Each of the two uprights that carry a delivery robot's shelves is bolted to a metal deck plate, but a 2.5 mm plastic cover lies on that plate and mustn't be squeezed; this part takes the load past it. Measure from the middle of the upright's inner face, y outward. The upright is 200 mm wide and 44 deep, with its outer face bowed to a radius of 320. M8 screws come up from the plate at (±78, 10) and (±28, 34). A wiring loom rises through the middle, up to 32 mm wide, and light leads pass 10 mm holes at (±94.5, 13). It carries 1,100 N and, in an emergency stop, 97 N m fore and aft. Nothing of it should show. 1,200 a year.

A flat spacer does this job. At 3 mm it stands 0.5 mm proud of the cover, so the upright bears on metal and the plastic stays free. It only sees compression, so I laser cut it from 5052 sheet and tumble it; no bending or machining is needed.

The outline stays inside the upright's, which hides the part and the gap round it. It is 172 mm wide, which leaves 3.5 mm to the light leads' holes, and runs from y = 3 to 41, narrowing outward to follow the bowed face.

That depth resists the emergency stop. The upright tips about one edge while the far pair of screws holds it 31 mm away: 97 N m / 31 mm = 3.1 kN, or 1.6 kN a screw, which is little for M8. The screws pass through 9 mm holes, and a 32 × 26 mm window lets the loom through.

The part in CadQuery (millimetres):

```python
"""Mast foot."""

import cadquery as cq

CLEAR = {2.5: 2.9, 3: 3.4, 4: 4.5, 5: 5.5, 6: 6.6, 8: 9}
HARNESS_W = 32
FOOT_T = 3
MAST_PORTS = [(-78, 10), (-28, 34), (28, 34), (78, 10)]
FOOT_PLAN = [(86, 3), (86, 20), (36, 41)]  # one side


def both_sides(half):
    """A closed outline from its +x side."""
    return [*half, *((-x, y) for x, y in reversed(half))]


harness_opening = (
    cq.Workplane("XY")
    .center(0, 20)
    .rect(HARNESS_W, 26)
    .extrude(FOOT_T)
    .edges("|Z")
    .fillet(6)
)

result = (
    cq.Workplane("XY")
    .polyline(both_sides(FOOT_PLAN))
    .close()
    .extrude(FOOT_T)
    .edges("|Z")
    .fillet(4)
    .faces(">Z")
    .workplane(origin=(0, 0, 0))
    .pushPoints(MAST_PORTS)
    .hole(CLEAR[8])
    .cut(harness_opening)
)
```
